At a robot's wrist, a pair of 40 × 52 × 7 mm bearings stands 0.2 mm proud of the link and must be held down, and their grease kept in. Heights count from the bearings' top face. A spacer 43 mm in diameter turns inside. Round the outside runs a skirt of the hand, 72 mm inside and 75 mm outside, which ends at 1.8 mm; a 75 × 81 × 3 mm lip seal must stand still round it. The hand's underside is at 6.3 mm, and the recess in the link is 86.6 mm wide. The link has six M3 threads on a 62 mm circle. A lead and an air tube, 2 mm each, come up 30.75 mm from the axis, about midway between two of these threads, and need some play sideways. The tilting moment is about 6 N·m, the air is ISO class 1, and 400 are needed a year.

One ring can clamp, retain grease and hold the seal. It is turned from 6061-T6 tube, 86 mm in diameter and 5.5 mm high, which leaves 0.8 mm under the hand.

Its floor is 2.5 mm thick and presses on the bearings' outer ring between 47 and 52 mm diameter. Further in, the floor is relieved by 1 mm, so it can't touch the turning inner ring, and it ends 0.5 mm from the spacer. That narrow gap keeps the grease in.

The rim above has an 81 mm bore for the seal. The skirt reaches lower than the floor's top, so a groove 3.5 mm wide and 1 mm deep lets it pass right through the seal with 0.3 mm to spare below.

The ring rests on the bearings, so its floor stands up to 0.2 mm off the link, and air from the leads' slot could pass under it and round the seal. So the ring is fitted on a bead of neutral-cure clean-room silicone, 0.8 mm thick, which is laid all round on the underside of its floor at 82 mm diameter. Pressed to 0.2 mm, the bead is about 2.5 mm wide and stays well clear of the slot and the bearings. The screws are tightened while it is wet, so that the ring still lands on the bearings. Whoever changes these must prise the ring off and lay a new bead.

Six countersunk M3 screws stay flush under the moving leads; the tilting moment adds about 2 × 6 / (6 × 0.031) = 65 N to one. A milled slot, 16 × 5 mm, lets the leads up.

The part in build123d (millimetres):

```python
"""Wrist ring."""

import math
from build123d import *

CLEARANCE = {2: 2.4, 2.5: 2.9, 3: 3.4, 4: 4.5, 5: 5.5, 6: 6.6, 8: 9}
SINK = 2.24  # ISO 10642 head, in diameters
ROOT = -0.5  # fillet in the inside corners of hardened pieces


def polar(r, angle, centre=(0, 0)):
    return centre[0] + r * math.cos(math.radians(angle)), centre[1] + r * math.sin(math.radians(angle))


def ring(r, count, first=0, centre=(0, 0)):
    return [polar(r, first + 360 * k / count, centre) for k in range(count)]


def above(z, points):
    """Places of holes and screws that enter from above."""
    return [Pos(x, y, z) for x, y in points]


OUTER_SEAL = (75, 81, 3)
WRIST_PIN_R = 31
WRIST_RING_R, WRIST_RING_T, WRIST_RING_BORE, LABYRINTH = 43, 2.5, 47, 0.5
WRIST_RING_SCREWS = ring(WRIST_PIN_R, 6, 30)  # over the link's M3 threads
RISER = (-30.75, 5, 16)  # the hand's lead and air tube rise here: x, width, length
OUTER_SPACER = (40.1, 43, 6)
COIL_ROOM = (36, 9.6)
SKIRT_GROOVE, SKIRT_DIP = (COIL_ROOM[0] - LABYRINTH, 39), 1  # in the wrist ring's floor: radii, depth


def chamfered(rows):
    """The corners of a turned profile. A row is (r, z), or (r, z, chamfer); a negative chamfer is a fillet."""
    points = []
    for last, row, following in zip(rows[-1:] + rows[:-1], rows, rows[1:] + rows[:1]):
        if len(row) == 2:
            points.append(tuple(row))
            continue
        for other in (last, following):
            share = abs(row[2]) / math.dist(row[:2], other[:2])
            points.append((row[0] + (other[0] - row[0]) * share, row[1] + (other[1] - row[1]) * share))
    return points


def profile(rows):
    fillets = [row for row in rows if row[2:] == (ROOT,)]
    face = Face(Wire.make_polygon([(r, 0, z) for r, z in chamfered([row[:2] if row in fillets else row for row in rows])]))
    return face.fillet_2d(-ROOT, [face.vertices().sort_by_distance((r, 0, z))[0] for r, z, _ in fillets]) if fillets else face


def discs(*rounds):
    """Circles (centre, radius) joined into one sketch."""
    with BuildSketch() as joined:
        for centre, radius in rounds:
            with Locations(centre):
                Circle(radius)
    return joined.sketch


def slots(points, length, width, angle=0):
    with BuildSketch() as cuts:
        with Locations(*points):
            SlotOverall(length, width, rotation=angle)
    return cuts.sketch


def raise_(sketch, z0, z1, mode=Mode.ADD):
    """Extrudes a plan between two heights."""
    extrude(sketch.moved(Pos(0, 0, z0)), amount=z1 - z0, dir=(0, 0, 1), mode=mode)


def sink(sketch, z0, z1):
    raise_(sketch, z0, z1, Mode.SUBTRACT)


def holes(places, rows):
    """A hole of this profile (r, depth) at each place."""
    rows = [(0, 0), *rows] + ([(0, rows[-1][1])] if rows[-1][0] else [])
    with Locations(*places):
        add(Solid.revolve(profile([(r, -depth) for r, depth in rows]), 360, Axis.Z), mode=Mode.SUBTRACT)


def countersunk(places, m, depth, under=0):
    holes(places, [(SINK * m / 2 + under, 0), (CLEARANCE[m] / 2, (SINK * m - CLEARANCE[m]) / 2 + under), (CLEARANCE[m] / 2, depth)])


RING_NECK, RING_RELIEF, RING_TOP = OUTER_SPACER[1] / 2 + LABYRINTH, 1, WRIST_RING_T + OUTER_SEAL[2]
WRIST_RING = [(WRIST_RING_BORE / 2, 0, 0.3), (WRIST_RING_R, 0, 0.3), (WRIST_RING_R, RING_TOP, 0.5), (OUTER_SEAL[1] / 2, RING_TOP, 0.4), (OUTER_SEAL[1] / 2, WRIST_RING_T),
              (RING_NECK, WRIST_RING_T, 0.3), (RING_NECK, RING_RELIEF), (WRIST_RING_BORE / 2, RING_RELIEF)]

# Fitted on a bead of silicone, 82 in diameter, which shuts the gap between its floor and the link.
with BuildPart() as clamp:
    revolve(profile(WRIST_RING), Axis.Z)
    sink(discs(((0, 0), SKIRT_GROOVE[1])) - discs(((0, 0), SKIRT_GROOVE[0])), WRIST_RING_T - SKIRT_DIP, WRIST_RING_T)
    countersunk(above(WRIST_RING_T, WRIST_RING_SCREWS), 3, WRIST_RING_T)
    sink(slots([(RISER[0], 0)], RISER[2], RISER[1], 90), 0, WRIST_RING_T)

result = clamp.part
```
